A robot's track idler stands on an upright plate, held away from the hull's side. Design the piece between plate and hull.

- Datum: on the hull's face, midway between two M5 threads that lie 44 mm apart on a level line. The screws come through plate and spacer.
- The plate is 10 mm thick and 64 mm wide here. Its inner face must stand 43 mm from the hull.
- A round adjusting nut, 20 mm across, stands upright in the plate's middle plane, centred between the screws, from 7 mm below the datum to 15 mm above. It bulges 5 mm out of the plate's inner face and must turn freely.
- Idler load: 220 N downward, 48 mm out from the hull.
- Outdoors, in mud.
- Needed: 120 a year.

The load tips the block about its lower edge with 220 N x 48 mm = 10.6 Nm. I make it 32 mm high with 21 mm below the screws, so the pair pulls with about 500 N, which is easy for M5. The full 64 mm width gives the plate a broad seat.

It is profiled from 6061 plate, with all the shape cut from one direction, and then drilled across for the screws. A notch 26 mm wide and 8 mm deep faces the plate. It clears the nut by 4 mm at the sides and 3 mm in depth.

The middle carries little, so a window of 30 x 27 mm goes right through from top to bottom. It leaves 4 mm walls toward the hull and the notch, and solid columns 17 mm wide round the two screws, where the clamping force runs.

The model, in CadQuery:

```python
"""Tower block. Z is up, and +Y points from the hull to the plate. The origin is on the idler's axle line,
81 mm above the brief's datum, and midway between hull and plate, 21.5 mm out from the hull's face."""

import cadquery as cq

MAIN_Y = 234
PLATE = 10  # thickness of the upright plate
TOWER_SCREWS = [(-22, -81), (22, -81)]  # from the idler's axle
HULL_Y = 186
CLEAR = {2.5: 2.9, 3: 3.4, 4: 4.5, 5: 5.5, 6: 6.6, 8: 9}

BLOCK_L = MAIN_Y - PLATE / 2 - HULL_Y


def make_tower_block():
    end = BLOCK_L / 2
    base = cq.Workplane("XY", origin=(0, 0, -102))
    block = base.rect(64, BLOCK_L).extrude(32)
    notch = base.center(0, end).rect(26, 16).extrude(32).edges("|Z").fillet(3.5)
    screws = (
        cq.Workplane("XZ", origin=(0, end, 0))
        .pushPoints(TOWER_SCREWS)
        .circle(CLEAR[5] / 2)
        .extrude(BLOCK_L)
    )
    window = base.center(0, -4).rect(30, BLOCK_L - 16).extrude(32).edges("|Z").fillet(7.5)
    return block.cut(notch).cut(screws).cut(window)


result = make_tower_block()
```
